This part is the clear, sample-holding body of a disposable 96-well plate, and we need 2,000,000 a year. Measured from the centre of its base, it fits nests and buckets of 127.76 × 85.48 mm, has a flange at 6.1 mm with 1.27 mm of ledge, and takes a lid over 123.9 × 81.6 mm. The wells sit on a centred 12 × 8 grid at 9 mm, each for 2 mL with 5 mm of freeboard, and foil seals their rims. A coloured border, 2 mm thick with its top at 43.8 mm, will be moulded round the rims, with a 2 mm leg down the front right corner to the flange. The border of the plate below, 122.3 × 80.0 mm outside, must locate this one. Full, the plate presses on a flat bucket with 15.3 kN in a centrifuge, with 1.7 MPa at the well bottoms. It also meets ethanol, bleach, -86 °C and a 121 °C autoclave.

Two million throwaways that must survive an autoclave and bleach point to injection-moulded medical polypropylene, with half a degree of draft on the deep walls.

Square wells, 8.2 mm at the mouth and 41.7 mm deep, hold 2.4 mL. Flared to 8.4 mm, they leave a 0.6 mm land for the foil. Dividing walls start at 0.8 mm; the block's outer wall is 1.4 mm, because liquid presses on one side only: about 1.5 × (7.6/1.4)² / 2 = 22 MPa. That is near warm yield, so it needs a spin test.

Webs under the dividing walls end 1.2 mm above the base and the well tips at 1.6 mm, so the webs reach the bucket floor first. They add 1,260 mm² to the sole's 1,000 mm².

A 1.5 mm skirt, tied to the block by 16 ribs, avoids thick sections. The foot opens at 122.9 × 80.6 mm to pass round the border below, and the rib ends, 0.8 mm up, are the stops.

The model, in build123d:

```python
"""Body."""

from functools import cache
from math import atan, cos, degrees, radians, sin, sqrt, tan
from build123d import *

HEIGHT = 44.1
DRAFT = 0.5
SLOPE = tan(radians(DRAFT))
FOOT_L, FOOT_W, FOOT_R = 127.76, 85.48, 3.2
FLANGE = 6.1
FOOT_EDGE = 0.3
FOOT_IN = 0.8  # the sole reaches so far in under the skirt, so that no ledge is bent in a centrifuge
LEDGE_UNDER = 4.6  # the foot's inside slopes up to the skirt's, and to the ledge at the cut corner
SOLE_FLAT = 8  # at each corner; the arches between flatten in a centrifuge, which spares the middle ribs
ARCH_LONG, ARCH_SHORT = 0.5, 0.3
SKIRT_L, SKIRT_W, SKIRT_R = 124.5, 82.2, 2
SKIRT_WALL = 1.5
CORNER_CUT = 6
COLUMNS, ROWS, PITCH = 12, 8, 9
WELLS = GridLocations(PITCH, PITCH, COLUMNS, ROWS)
MOUTH, MOUTH_R = 8.2, 1
LEAD_IN, LEAD_IN_W = 0.5, 0.1  # leaves a sealing land of 0.6
WELL_DEPTH = 41.7
CONE = 100  # included angle
WELL_WALL = 0.8  # of the cones
OUTER_WALL = 1.4  # of the block under the deck: it bears the liquid's pressure in a centrifuge
TIP_R, BLEND_R = 2, 0.6
BLOCK_L = (COLUMNS - 1) * PITCH + MOUTH + 2 * OUTER_WALL
BLOCK_W = (ROWS - 1) * PITCH + MOUTH + 2 * OUTER_WALL
BLOCK_R = MOUTH_R + OUTER_WALL
CONES_TOP = 8  # above this the cones have grown together
FLUTE = 0.6  # depth of the grooves between the outer wells
WEB = 1.1  # at the root
WEB_L, WEB_W = 100, 60
WEB_UNDER = 1.2  # ANSI/SLAS 2-2004 bottom clearance, and over the foil of a plate below
BOSS_D = 2.6  # six crossings are gated from below, each amid 16 wells
BOSSES = GridLocations(4 * PITCH, 4 * PITCH, COLUMNS // 4, ROWS // 4)
BORDER = 2
RIM_RISE = 0.3  # the sealing rims stand so far above the deck
RIM_WALL, NECK_WALL = 0.7, 1.2  # above the deck and in it: the second mould shuts on the step between them
LIP = 0.8  # the skirt's top edge round the deck
KEY = 0.7  # lip and ribs reach so far up the deck
DECK_EDGE = 0.4  # leads the next plate's foot on
LEG_WRAP = 1.8
LEG_BACKING = 0.8  # the skirt runs on behind the leg
PEG_D = 1.6  # the leg runs through the ledge, and is gated there from below
DECK_TOP = HEIGHT - RIM_RISE
DECK_UNDER = DECK_TOP - BORDER
LIP_TOP = DECK_UNDER + KEY
PEG_IN = CORNER_CUT / 2 + BORDER / 2 / sqrt(2)
PEG_AT = (SKIRT_L / 2 - PEG_IN, PEG_IN - SKIRT_W / 2)
RIB_COLUMNS, RIB_ROWS = (1, 5, 8, 12), (1, 3, 6, 8)
RIB_TOP = 2
STACK_DEPTH = 0.8
STOP_L, STOP_W = 118, 78  # between the flat ends
RAMP_L, RAMP_W, RAMP_TOP = 107, 71, 6.5  # the ends slope up to the wells


def tapered(plan, start, end, angle=DRAFT):
    """The plan drawn from height start to height end, up or down, narrowing by the draft."""
    with BuildPart() as prism:
        extrude(plan, amount=abs(end - start), taper=angle)
        if end < start:
            mirror(about=Plane.XY, mode=Mode.REPLACE)
    return Pos(Z=start) * prism.part


def rounded(length, width, radius, inset=0):
    with BuildSketch() as plan:
        RectangleRounded(length - 2 * inset, width - 2 * inset, radius - inset)
    return plan.sketch


def skirt_plan(z, inset=0, corner_inset=0):
    """The skirt's outline at height z, with its sides and its cut corner set in."""
    lean = (z - FLANGE) * SLOPE
    side, corner = lean + inset, lean + corner_inset
    with BuildSketch() as plan:
        Rectangle(SKIRT_L - 2 * side, SKIRT_W - 2 * side)
        front_right = plan.vertices().group_by(Axis.X)[-1].sort_by(Axis.Y)[0]
        chamfer(front_right, CORNER_CUT + sqrt(2) * corner - 2 * side)
        fillet([v for v in plan.vertices() if v.X < 0 or v.Y > 0], SKIRT_R - side)
    return plan.sketch


def mouth():
    """A well's opening in the plane of the rims."""
    return rounded(MOUTH, MOUTH, MOUTH_R, -LEAD_IN_W)


def cone(wall, top):
    """The round-tipped cone of a well's floor, or of its underside a wall further out, filled up to top."""
    half, radius, reach = radians(CONE / 2), TIP_R + wall, 0.8 * PITCH
    tip = HEIGHT - WELL_DEPTH - wall
    touch = (radius * cos(half), tip + radius * (1 - sin(half)))
    edge = (reach, touch[1] + (reach - touch[0]) / tan(half))
    with BuildPart() as solid:
        with BuildSketch(Plane.XZ):
            with BuildLine():
                RadiusArc((0, tip), touch, -radius)
                Polyline(touch, edge, (reach, top), (0, top), (0, tip))
            make_face()
        revolve(axis=Axis.Z)
    return solid.part


def wells():
    """The room in the wells, 2.4 mL each: a square with round corners, flared at the mouth and blended into the cone."""
    throat = HEIGHT - LEAD_IN
    with BuildPart() as well:
        add(tapered(rounded(MOUTH, MOUTH, MOUTH_R), throat, 0))
        add(cone(0, HEIGHT), mode=Mode.INTERSECT)
        floor = well.faces().filter_by(GeomType.CONE).sort_by(Axis.Z)[0]
        fillet([e for e in floor.edges() if e.geom_type not in (GeomType.LINE, GeomType.CIRCLE)], BLEND_R)
        add(tapered(mouth(), HEIGHT, throat, degrees(atan(LEAD_IN_W / LEAD_IN))))
    return WELLS * well.part


def well_block():
    """The outside of the wells under the deck: one fluted block that ends in 96 cones."""
    underside = cone(WELL_WALL, CONES_TOP + 1)
    with BuildSketch() as diamond:
        RegularPolygon(FLUTE + sqrt(2) * DECK_UNDER * SLOPE, 4)
    flute = tapered(diamond.sketch, 0, DECK_UNDER)
    with BuildPart() as block:
        with Locations((0, 0, CONES_TOP)):
            Box(FOOT_L, FOOT_W, HEIGHT, align=(Align.CENTER, Align.CENTER, Align.MIN))
        with WELLS:
            add(underside)
        add(tapered(rounded(BLOCK_L, BLOCK_W, BLOCK_R), DECK_UNDER, 0), mode=Mode.INTERSECT)
        with GridLocations(PITCH, BLOCK_W, COLUMNS - 1, 2):
            add(flute, mode=Mode.SUBTRACT)
        with GridLocations(BLOCK_L, PITCH, 2, ROWS - 1):
            add(flute, mode=Mode.SUBTRACT)
    return block.part


def webs():
    """The grid that joins the cones, with the gate bosses."""
    with BuildSketch() as across:
        with GridLocations(PITCH, 0, COLUMNS - 1, 1):
            Rectangle(WEB, WEB_W)
    with BuildSketch() as along:
        with GridLocations(0, PITCH, 1, ROWS - 1):
            Rectangle(WEB_L, WEB)
    with BuildSketch() as bosses:
        with BOSSES:
            Circle(BOSS_D / 2)
    with BuildPart() as grid:
        for plan in across, along, bosses:
            add(tapered(plan.sketch, CONES_TOP, WEB_UNDER))
    return grid.part


def ribs(end):
    """Plates through the rib columns and rows, from the deck's underside to height end."""
    with BuildSketch() as across:
        with Locations([((column - (COLUMNS + 1) / 2) * PITCH, 0) for column in RIB_COLUMNS]):
            Rectangle(RIB_TOP, FOOT_W)
    with BuildSketch() as along:
        with Locations([(0, ((ROWS + 1) / 2 - row) * PITCH) for row in RIB_ROWS]):
            Rectangle(FOOT_L, RIB_TOP)
    with BuildPart() as plates:
        add(tapered(across.sketch, DECK_UNDER, end))
        add(tapered(along.sketch, DECK_UNDER, end))
    return plates.part


def arches():
    """The shallow relief under each side of the foot."""
    with BuildPart() as relief:
        for plane, length, across, rise in (Plane.XZ, FOOT_L, FOOT_W, ARCH_LONG), (Plane.YZ, FOOT_W, FOOT_L, ARCH_SHORT):
            half = length / 2 - SOLE_FLAT
            with BuildSketch(plane):
                with BuildLine():
                    ThreePointArc((-half, 0), (0, rise), (half, 0))
                    Line((half, 0), (-half, 0))
                make_face()
            extrude(amount=across / 2 + 1, both=True)
    return relief.part


def neck(wall, start, end):
    """The top of the well block, which rises through the deck."""
    return tapered(rounded(BLOCK_L, BLOCK_W, BLOCK_R, OUTER_WALL - wall), start, end)


@cache
def outside():
    """The whole plate as a solid: foot, skirt, deck and rim."""
    with BuildPart() as plate:
        add(tapered(rounded(FOOT_L, FOOT_W, FOOT_R), 0, FLANGE))
        fillet(plate.edges().group_by(Axis.Z)[-1], FOOT_EDGE)
        add(tapered(skirt_plan(FLANGE), FLANGE, LIP_TOP))
        add(tapered(skirt_plan(LIP_TOP, LIP), LIP_TOP, DECK_TOP))
        fillet(plate.edges().group_by(Axis.Z)[-1], DECK_EDGE)
        add(neck(RIM_WALL, DECK_TOP, HEIGHT))
    return plate.part


@cache
def hollow():
    """The room that is open from below: inside foot and skirt, round the ribs, the well block and its webs."""
    with BuildPart() as ties:
        add(ribs(STACK_DEPTH))
        with BuildSketch(Plane.XY.offset(STACK_DEPTH)):
            Rectangle(STOP_L, STOP_W)
        with BuildSketch(Plane.XY.offset(RAMP_TOP)):
            Rectangle(RAMP_L, RAMP_W)
        loft(ruled=True, mode=Mode.SUBTRACT)
    haunch = degrees(atan((SKIRT_WALL - FOOT_IN - (FLANGE - LEDGE_UNDER) * SLOPE) / LEDGE_UNDER))
    with BuildPart() as room:
        add(tapered(rounded(SKIRT_L, SKIRT_W, SKIRT_R, FOOT_IN), 0, LEDGE_UNDER, haunch))
        add(tapered(skirt_plan(LEDGE_UNDER, SKIRT_WALL, BORDER + LEG_BACKING), LEDGE_UNDER, DECK_UNDER))
        add(arches())
        add(ties.part, mode=Mode.SUBTRACT)
        add(well_block(), mode=Mode.SUBTRACT)
        add(webs(), mode=Mode.SUBTRACT)
    return room.part


@cache
def border_room():
    """What the body leaves free for the border: a seat round the rim, and a recess down the cut corner."""
    wrap, step = CORNER_CUT + LEG_WRAP, sqrt(2) * BORDER - LEG_WRAP
    with BuildSketch() as recess:
        with Locations((SKIRT_L / 2, -SKIRT_W / 2)):
            Polygon((-wrap, step), (-wrap, 0), (0, 0), (0, wrap), (-step, wrap), align=None)
        offset(amount=(DECK_TOP - FLANGE) * SLOPE, kind=Kind.INTERSECTION)
    with BuildSketch() as peg:
        with Locations(PEG_AT):
            Circle(PEG_D / 2)
    with BuildPart() as room:
        add(tapered(skirt_plan(LIP_TOP, LIP, LIP), LIP_TOP, DECK_UNDER))
        add(tapered(skirt_plan(LIP_TOP), LIP_TOP, DECK_TOP))
        add(ribs(LIP_TOP), mode=Mode.SUBTRACT)
        add(neck(NECK_WALL, DECK_UNDER, HEIGHT), mode=Mode.SUBTRACT)
        add(tapered(recess.sketch, DECK_TOP, FLANGE))
        add(tapered(peg.sketch, FLANGE, LEDGE_UNDER))
    return room.part


with BuildPart() as body:
    add(outside())
    add(border_room(), mode=Mode.SUBTRACT)
    add(hollow(), mode=Mode.SUBTRACT)
    add(wells(), mode=Mode.SUBTRACT)

result = body.part
```
